A laser profile sensor looks at the wall beside a raking tool. It hangs lower than the horizontal arm that carries it, and this part bridges the drop.

- The arm is 40 mm slot profile with an 8.2 mm slot along the middle of its wall side. M5 slot nuts fit it; they are 16 mm long.
- The sensor's back, with a 3 mm plate on it, faces the arm. It has two M5 threads, 9 mm deep and 20 mm apart on a level line, 52 mm below the arm's slot.
- Sensor, plug and plate weigh 0.43 kg.
- The sensor must not turn in its own plane when the head starts and stops at 2 m/s².
- The surroundings are dusty, and the machine is moved about outdoors.
- Ten a year.

Two pairs of screws, one above the other, are all that this part has to join. A piece of 20 series profile, 40 x 20 mm, is wide enough for two screws side by side and needs only sawing and drilling.

It has four 5.5 mm holes through its 20 mm thickness, 10 to either side of the middle. The upper pair goes into the arm's slot, and at 20 mm apart the two nuts still have 4 mm between them. The lower pair lies 52 below. Its 30 mm screws pass through the post and the 3 mm plate and end 7 mm deep in the sensor, so they hold all three together.

Two screws at each joint stop the sensor from turning. The load of about 4 N is trivial for the section. The post is 132 long and runs on above the arm.

CAD program (build123d, mm):

```python
"""Sensor post.

It stands on Z = 0, its lower end; the sensor's threads are at Z = 15 and the middle of the arm's slot at Z = 67.
ARM_Z, SENSOR_POST_FROM and the second figure of SENSOR_AT are heights in the whole machine: of the arm's slot,
the post's lower end and the sensor's middle, which lies 5 below its threads.
"""

from functools import cache
from typing import NamedTuple
from build123d import *

BACK = Vector(0, 1, 0)
UP = Vector(0, 0, 1)
PITCH = {3: 0.5, 4: 0.7, 5: 0.8, 6: 1.0, 8: 1.25, 12: 1.0, 14: 2.0, 16: 1.5, 22: 1.5}
TAP_DRILL = {3: 2.5, 4: 3.3, 5: 4.2, 6: 5.0, 8: 6.8}
CLEARANCE = {3: 3.4, 4: 4.5, 5: 5.5, 6: 6.6, 8: 9.0}
COUNTERBORE = {4: 8, 5: 10, 8: 15}
LEAD_IN = 0.5


class Bore(NamedTuple):
    at: Vector  # its mouth
    out: Vector  # the way the mouth looks
    d: float
    depth: float
    kind: str  # through, flat (floor), seat (bored, with a lead-in), tap, blind tap


def clear(points, out, size, depth, sink=0):
    """Clearance holes for screws of that size, counterbored sink deep."""
    holes = [Bore(Vector(p), out, CLEARANCE[size], depth, "through") for p in points]
    return holes + [Bore(Vector(p), out, COUNTERBORE[size], sink, "flat") for p in points if sink]


def mirrored(half):
    """A closed outline from its right half, given from the bottom up."""
    return half + [(-x, *rest) for x, *rest in reversed(half)]


class Series(NamedTuple):
    grid: float
    slot: float  # opening
    lip: float
    skin: float
    cavity: float  # half its width
    depth: float
    web: float  # step of the diagonal web
    core: float
    radius: float


S40 = Series(40, 8.2, 4.3, 1.6, 10.2, 12.5, 1.3, 6.8, 4)  # 40 series, slot 8, light; core for M8
S20 = Series(20, 6.2, 1.8, 1.8, 5.5, 6.1, 1.1, 4.2, 1.5)  # 20 series, slot 6; core for M5


class Bar(NamedTuple):
    series: Series
    cells: int  # side by side along X; the bar runs along Z from 0
    length: float
    holes: list = []


def crossing(stations, size=8, series=S40, cells=(0,)):
    return clear([(x, series.grid / 2, z) for z in stations for x in cells], BACK, size, series.grid)


ARM_Z = 642
SENSOR_POST_FROM = 575
SENSOR_POST_LENGTH = 132
SENSOR_AT = (-289, 585)
SENSOR_POST = Bar(S20, 2, SENSOR_POST_LENGTH, crossing((SENSOR_AT[1] + 5 - SENSOR_POST_FROM, ARM_Z - SENSOR_POST_FROM), 5, S20, (-10, 10)))
CUT = Mode.SUBTRACT
STANDING = (Align.CENTER, Align.CENTER, Align.MIN)


def outline(corners):
    """A face through corners (x, y) or (x, y, radius)."""
    with BuildSketch() as sketch:
        Polygon(*[corner[:2] for corner in corners], align=None)
        for x, y, *radius in corners:
            if radius:
                fillet(sketch.vertices().sort_by_distance((x, y, 0))[0], radius[0])
    return sketch.sketch


def turn(corners, plane=Plane.XY, mode=Mode.ADD):
    """Revolves (radius, height) corners about the plane's normal."""
    revolve(plane * (Plane.XZ * outline(corners)), Axis(plane.origin, plane.z_dir), mode=mode)


def rod(at, way, d, length, mode=Mode.ADD):
    with Locations(Plane(at, z_dir=way)):
        Cylinder(d / 2, length, align=STANDING, mode=mode)


def drill(holes):
    for at, out, d, depth, kind in holes:
        rod(at, -out, d, depth, CUT)
        if kind == "blind tap":
            rod(at, -out, TAP_DRILL[d], depth + 2 * PITCH[d], CUT)
        if kind == "seat":
            turn([(0, 0), (0, -LEAD_IN), (d / 2, -LEAD_IN), (d / 2 + LEAD_IN, 0)], Plane(at, z_dir=out), CUT)


@cache
def slot_section(series, cells):
    half = series.grid / 2
    centres = [(k - (cells - 1) / 2) * series.grid for k in range(cells)]
    floor = half - series.depth
    flank = [(floor - series.web, floor), (series.cavity, series.cavity + series.web), (series.cavity, half - series.skin)]
    if series.lip > series.skin:
        flank += [(series.slot / 2 + series.skin, half - series.skin), (series.slot / 2 + series.skin, half - series.lip)]
    slot = outline(mirrored(flank + [(series.slot / 2, half - series.lip), (series.slot / 2, half + 1)]))
    near, far = series.cavity + series.skin, half - series.skin
    rise = [(series.depth, floor - series.web), (half - near, near - series.web), (half - near, far)]
    chamber = outline(mirrored([(x, -y) for x, y in reversed(rise)] + rise))
    corner = outline([(near, near, 0.5), (far, near, 0.5), (far, far, series.radius - series.skin), (near, far, 0.5)]) if series is S40 else None
    with BuildSketch() as section:
        RectangleRounded(cells * series.grid, series.grid, series.radius)
        with Locations(*[(x, 0) for x in centres]):
            Circle(series.core / 2, mode=CUT)
        for x, angle in [(x, a) for x in centres for a in (0, 180)] + [(centres[0], 90), (centres[-1], -90)]:
            add(Pos(x, 0) * Rot(0, 0, angle) * slot, mode=CUT)
        for x in centres[1:]:
            add(Pos(x - half, 0) * chamber, mode=CUT)
        for x, angle in [(centres[-1], 0), (centres[0], 90), (centres[0], 180), (centres[-1], 270)] if corner else []:
            add(Pos(x, 0) * Rot(0, 0, angle) * corner, mode=CUT)
    return section.sketch


bar = SENSOR_POST

with BuildPart() as piece:
    extrude(slot_section(bar.series, bar.cells), bar.length, dir=UP)
    drill(bar.holes)

result = piece.part
```
